This cross wall is the backbone of a rocking roller carrier that bears 100 kN. The carrier hangs on two pivot pins, and this wall joins them to the roller axles. Datum: the wall's centre, on the line of the axles.

- Pivot pins: one at each end, on the datum's level, 59.94 mm across. Their flat inner ends lie 190.1 mm from the centre. Each is drawn on by two M12 screws, 18 mm above and below its axis, reaching 21 mm inward.
- Side walls: inner faces 190.6 mm from the centre.
- Axles: two, 39.97 mm across, 98 mm either side of the centre, passing through.
- Rollers run close to both faces.
- Load on an even floor: up to 50 kN up at each axle, 50 kN down on each pin, 216 mm from the centre, and side thrust of 27.5 kN at each axle in opposite directions.
- The floor is 90 mm below the datum; stay 25 mm clear of it.
- Make 40 a year.

The pins' screws need metal round them, so the plate is 31.75 mm thick and takes M12 threads, 24 mm deep, in its two ends. A shallow round seat, 0.5 mm deep, gives each pin a true face. It is cut after the plate is welded to the side walls, through their bores, so the pins line up.

Each axle pushes up 118 mm inside the load on its pin: 50 kN × 118 mm = 5.9 kN m. The wall is 117 mm high there, less a 40.3 mm bore, and sees about 85 MPa. The side thrusts add about 100 MPa. S355 has room for both.

The axle bores are 0.3 mm wide of the axles, because they are cut before welding on mandrels. The underside stays 35 mm above the floor. The top edge slopes down at its ends and dips in the middle.

The outline is plasma-cut from plate, with some stock left on the two ends, which are then milled square to 381.2 mm overall. A plasma edge that leans by only 1° is 0.55 mm out across this thickness, and a seat 0.5 mm deep would not clean it up.

CAD program (FreeCAD, mm):

```python
"""Middle cheek, the cross wall. x runs along it, y up from the floor, z through its thickness; the datum lies at x = 0, y = 90, halfway through."""

import FreeCAD as App
import Part
from FreeCAD import Vector

LEAD = 0.8  # lead-in chamfer of bores and shaft ends
PITCH = {3: 0.5, 4: 0.7, 5: 0.8, 6: 1, 8: 1.25, 10: 1.5, 12: 1.75, 20: 2.5}  # ISO 261, coarse
ROLLER_D = 180
AXLE_Z, AXLE_D = ROLLER_D / 2, 40
AXLE_BORE = AXLE_D + 0.3  # the cheeks are bored loose and welded on mandrels; the play takes up what they move
ROW_Y = 98
ROWS = (-ROW_Y, ROW_Y)
WALL_Y = 190.6
WALL_Z0 = 35
WALL_Z1 = 145
MIDDLE_T = 31.75
MIDDLE_TOP = [(WALL_Y, WALL_Z1), (150, 152), (45, 152), (15, 138)]
BUSH = (60, 65, 20)
PIN_SEAT = 0.5
PIN_SCREW = 12
PIN_TAP = 24
PIN_HOLES = [(0, -18), (0, 18)]
AXLES = [(y, AXLE_Z) for y in ROWS]


def holes(shape, spots, direction, d, depth):
    for spot in spots:
        shape = shape.cut(Part.makeCylinder(d / 2, depth, spot, direction))
    return shape


def bores(shape, spots, direction, d, depth):
    """Fitting bores with a lead-in."""
    shape = holes(shape, spots, direction, d, depth)
    for spot in spots:
        shape = shape.cut(Part.makeCone(d / 2 + LEAD, d / 2, LEAD, spot, direction))
    return shape


def blind_threads(shape, spots, direction, d, depth):
    shape = holes(shape, spots, direction, d, depth)
    return holes(shape, spots, direction, d - PITCH[d], depth + 3 * PITCH[d])


def both_ways(top):
    return top + [(-y, z) for y, z in reversed(top)]


def cheek_outline(top, bottom=WALL_Z0):
    points = [(top[0][0], bottom), *both_ways(top), (-top[0][0], bottom)]
    points.append(points[0])
    return Part.Face(Part.makePolygon([Vector(y, z, 0) for y, z in points]))


p = cheek_outline(MIDDLE_TOP).extrude(Vector(0, 0, MIDDLE_T))
p = bores(p, [Vector(y, z, 0) for y, z in AXLES], Vector(0, 0, 1), AXLE_BORE, MIDDLE_T)
for s in (-1, 1):
    end = Vector(s * WALL_Y, AXLE_Z, MIDDLE_T / 2)
    inward = Vector(-s, 0, 0)
    p = holes(p, [end], inward, BUSH[0], PIN_SEAT)
    p = blind_threads(p, [end + Vector(0, y, z) for z, y in PIN_HOLES], inward, PIN_SCREW, PIN_TAP)

result = p
Part.show(result)
```
